- The lifting handles of an underwater vehicle sit on top of a rigid foam float. This part carries one handle bolt's load past the foam to the deck.
- Float: 63 mm thick, with a 15 mm hole through it.
- Deck, under the float: 12 mm polypropylene with a 6.6 mm hole; an M6 × 25 screw comes up through it.
- Handle foot, above: 7 mm thick on a 2 mm polypropylene disc with a 6.6 mm hole, held by an M6 × 25 screw from above.
- Both screws are drawn to 1.2 N m.
- A handle takes 350 N upward, shared by two of these.
- Sea water; the float comes off for service. 120 a year.

Foam would crush under a tightened bolt, so a rigid pillar as long as the float is thick, 63 mm, takes both screws. It is 316 bright bar, faced, drilled and tapped at both ends in the lathe; the outside stays as bought.

The load itself is small: 175 N on about 125 mm² is 1.4 MPa. The polypropylene at the pillar's two ends sets the diameter. At 1.2 N m an M6 screw pulls roughly 1,000 N. Less its small chamfer, a 14 mm end stands on 107 mm² round the deck's hole, which gives 9 MPa. The top has the larger chamfer and only 79 mm² against the handle's disc, so it presses with 13 MPa; that is the worst place, and still under half of the 30 MPa or so at which polypropylene yields. A 10 mm pillar would have 35 mm² at the foot and press with 28 MPa, and the plastic would creep.

The M6 threads are 20 mm deep. The lower screw enters 13 mm and the upper one 16, so neither bottoms. A 1 mm chamfer on top guides the float down over the pillar, with 0.5 mm of play all round.

The part in OpenSCAD (millimetres):

```openscad
// Float sleeve. A pillar that stands on the deck and takes a handle's bolt, so that the float carries no load.

$fn = 96;
eps = 0.01;

LEAD_IN = 1;
FLOAT_T = 63;
SLEEVE_D = 14;
SLEEVE_THREAD = 20;
THREAD_D = 6;
BORE_D = 5;
CHAMFER = 0.3;

module body() {
    r = SLEEVE_D / 2;
    rotate_extrude()
        polygon([
            [0, 0],
            [r - CHAMFER, 0],
            [r, CHAMFER],
            [r, FLOAT_T - LEAD_IN],
            [r - LEAD_IN, FLOAT_T],
            [0, FLOAT_T]
        ]);
}

difference() {
    body();
    translate([0, 0, -eps])
        cylinder(d = BORE_D, h = FLOAT_T + 2 * eps);
    for (z = [-eps, FLOAT_T - SLEEVE_THREAD])
        translate([0, 0, z])
            cylinder(d = THREAD_D, h = SLEEVE_THREAD + eps);
}
```
